- Closes the open underside of a robot's cast base against dust, and lets condensation out.
- Datum: the base's vertical axis, with the floor at z = 0.
- The base has a round recess, Ø364, whose seat lies 12 mm above the floor. The opening inside it is Ø340.
- Eight M4 threads in the seat on Ø352, the first at 22.5°.
- A gasket on the seat takes 0.8 mm when squeezed.
- A porous drain plug, M10 × 1, with a 3 mm collar, sits at the centre.
- Nothing may touch the floor, screw heads included.
- It carries only its own weight and is fitted from below, overhead.
- 500 a year.

This is a flat disc that one fitter holds overhead while starting screws, so weight matters more than strength. In 5052 aluminium, 6.35 mm thick, it weighs about 1.8 kg; steel would be near 5 kg.

The thickness also gives the M10 × 1 drain plug six turns of thread without a welded boss. Height allows it: under the 0.8 mm gasket the plate's lower face lies 4.85 mm above the floor. The 4 mm screw heads clear by 0.85 mm and the plug's collar by 1.85 mm.

The outline is Ø363, half a millimetre inside the recess all round. It is laser cut, then the eight 4.5 mm holes and the drain thread are drilled in a jig. The alloy needs no coating here, so the edges are only brushed.

The model, in build123d:

```python
"""Floor plate. Its lower face is at z = 0, which lies 4.85 above the floor; FLOOR_RECESS, FLOOR_PLATE_TOP and the heights in FLOOR_SCREWS count from the floor."""

from math import ceil, cos, radians, sin, tan
from typing import NamedTuple
from build123d import *

PITCH = {3: 0.5, 4: 0.7, 5: 0.8, 6: 1, 8: 1.25, 10: 1.5, 12: 1.75}
CLEARANCE = {3: 3.4, 4: 4.5, 5: 5.5, 6: 6.6, 8: 9, 10: 11, 12: 13.5}
COUNTERBORE = {3: 6.5, 4: 8, 5: 9.5, 6: 11, 8: 14, 10: 18, 12: 20}
PLUG_PITCH = 1
POINT = 0.3  # a 118 degree drill's point, in diameters
X = Vector(1, 0, 0)
Z = Vector(0, 0, 1)


def upright(x=0, y=0):
    """The frame of an axis along z."""
    return Plane((x, y, 0), X, Z)


def polar(radius, angle):
    return radius * cos(radians(angle)), radius * sin(radians(angle))


def circle(diameter, count, start=0):
    """The places on a pitch circle."""
    return tuple(polar(diameter / 2, start + 360 * k / count) for k in range(count))


CENTRE = ((0, 0),)


class Holes(NamedTuple):
    """Holes along an axis frame, from the height mouth to the height end. kind: drill, flat, tap or ream; fine: a thread's pitch, if it isn't the coarse one; lead: a chamfer at the mouth."""

    axis: Plane
    spots: tuple
    d: float
    mouth: float
    end: float
    kind: str = "drill"
    fine: float = 0
    lead: float = 0

    @property
    def pitch(self):
        return self.fine or PITCH[self.d]

    @property
    def depth(self):
        return abs(self.mouth - self.end)

    @property
    def way(self):
        return self.axis.z_dir * (1 if self.mouth > self.end else -1)

    @property
    def points(self):
        return [self.axis.from_local_coords((u, v, self.mouth)) for u, v in self.spots]

    @property
    def reverse(self):
        """Through holes, drilled from their other end."""
        return self._replace(mouth=self.end, end=self.mouth + (1 if self.mouth > self.end else -1))

    @property
    def pilot(self):
        """Diameter and depth of the drilled hole."""
        if self.kind == "tap":
            return round(self.d - self.pitch + 0.01, 1), self.depth + 3 * self.pitch
        return (self.d - 0.2, self.depth + 1.5) if self.kind == "ream" else (self.d, self.depth)

    @property
    def threads(self):
        return [{"male": False, "d": self.d, "pitch": self.pitch, "from": p, "to": p - self.way * self.depth} for p in self.points]


class Bolting(NamedTuple):
    """A set of socket screws: their heads bear at the height head, and the tapped piece begins at the height split."""

    axis: Plane
    spots: tuple
    size: int
    length: float
    head: float
    split: float

    @property
    def out(self):
        return 1 if self.head > self.split else -1

    @property
    def tapped(self):
        return Holes(self.axis, self.spots, self.size, self.split, self.head - self.out * (self.length + max(2, ceil(1.5 * PITCH[self.size]))), "tap")

    @property
    def clear(self):
        return Holes(self.axis, self.spots, CLEARANCE[self.size], self.head, self.split - self.out * 0.5)

    def sunk(self, mouth):
        return Holes(self.axis, self.spots, COUNTERBORE[self.size], mouth, self.head, "flat")

    def on(self, axis):
        """The same screws, seen from the piece on the other side."""
        return self._replace(axis=axis)

    @property
    def places(self):
        return [Plane(p, self.axis.x_dir, self.clear.way).location for p in self.clear.points]


def eased(points):
    """The corners (u, v, r) of an outline, as (start, middle, end) of each: r > 0 rounds it, r < 0 chamfers it."""
    out = []
    for before, here, after in zip(points[-1:] + points[:-1], points, points[1:] + points[:1]):
        p, r = Vector(*here[:2]), here[2] if len(here) > 2 else 0
        a, b = (Vector(*before[:2]) - p).normalized(), (Vector(*after[:2]) - p).normalized()
        half = radians(a.get_angle(b)) / 2
        back = r / tan(half) if r > 0 else -r
        out.append((p + a * back, p + (a + b).normalized() * (r / sin(half) - r) if r > 0 else None, p + b * back))
    return out


def outline(points, plane=Plane.XY):
    """A sketch through corners, which may be rounded or chamfered."""
    points = list(points)
    if sum(a[0] * b[1] - a[1] * b[0] for a, b in zip(points, points[1:] + points[:1])) < 0:
        points.reverse()
    turns = eased(points)
    with BuildSketch(plane) as sketch:
        with BuildLine():
            for (start, middle, end), following in zip(turns, turns[1:] + turns[:1]):
                if middle is not None:
                    ThreePointArc(start, middle, end)
                elif (end - start).length > 1e-6:
                    Line(start, end)
                if (following[0] - end).length > 1e-6:
                    Line(end, following[0])
        make_face()
    return sketch.sketch


def turned(profile, axis=Plane.XY, mode=Mode.ADD):
    """A body of revolution through corners (diameter, height)."""
    half = outline([(d / 2, z, *r) for d, z, *r in profile], Plane(axis.origin, axis.x_dir, -axis.y_dir))
    return revolve(half, Axis(axis.origin, axis.z_dir), mode=mode)


def drill(*sets, above=0.01):
    """Cuts holes as the tools leave them; above: how far the cut begins over the mouth."""
    for holes in sets:
        d, depth = holes.pilot
        rim = [(holes.d + 2 * holes.lead, above), (holes.d, -holes.lead)] if holes.lead else [(holes.d, above)]
        wall = [(holes.d, -holes.depth), (d, -holes.depth)] if d < holes.d else []
        floor = [(d, -depth), (0, -depth - POINT * d * (holes.kind != "flat"))]
        with BuildPart(mode=Mode.PRIVATE) as cutter:
            turned([(0, above), *rim, *wall, *floor])
        add([Plane(p, holes.axis.x_dir, holes.way).location * cutter.part for p in holes.points], mode=Mode.SUBTRACT)


GASKET = 0.8
FLOOR_PLATE = 363
FLOOR_SHEET = 6.35
FLOOR_RECESS = 12
FLOOR_PLATE_TOP = FLOOR_RECESS - GASKET
FLOOR_SCREWS = Bolting(upright(), circle(352, 8, 22.5), 4, 14, FLOOR_PLATE_TOP - FLOOR_SHEET, FLOOR_RECESS)
FLOOR_DRAIN = 10  # thread of the porous plug at the plate's centre, which lets condensation out


def sheet(thickness, edge, *holes):
    """A flat piece on z = 0. edge: its corners, or its diameter; holes: (places, diameter) or (places, corners)."""
    with BuildPart() as part:
        with BuildSketch():
            for spots, shape, mode in ((CENTRE, edge, Mode.ADD), *((*hole, Mode.SUBTRACT) for hole in holes)):
                with Locations(*spots):
                    if isinstance(shape, (int, float)):
                        Circle(shape / 2, mode=mode)
                    else:
                        add(outline(shape) if isinstance(shape, list) else shape, mode=mode)
        extrude(amount=thickness)
    return part.part


def through(spots, size, thickness):
    return Holes(upright(), spots, size, thickness, -2 * PITCH[size], "tap")


FLOOR_HOLES = Holes(upright(), FLOOR_SCREWS.spots, CLEARANCE[FLOOR_SCREWS.size], FLOOR_SHEET, -1)
FLOOR_DRAIN_TAP = through(CENTRE, FLOOR_DRAIN, FLOOR_SHEET)._replace(fine=PLUG_PITCH)

with BuildPart() as part:
    add(sheet(FLOOR_SHEET, FLOOR_PLATE))
    drill(FLOOR_HOLES, FLOOR_DRAIN_TAP)

result = part.part
```
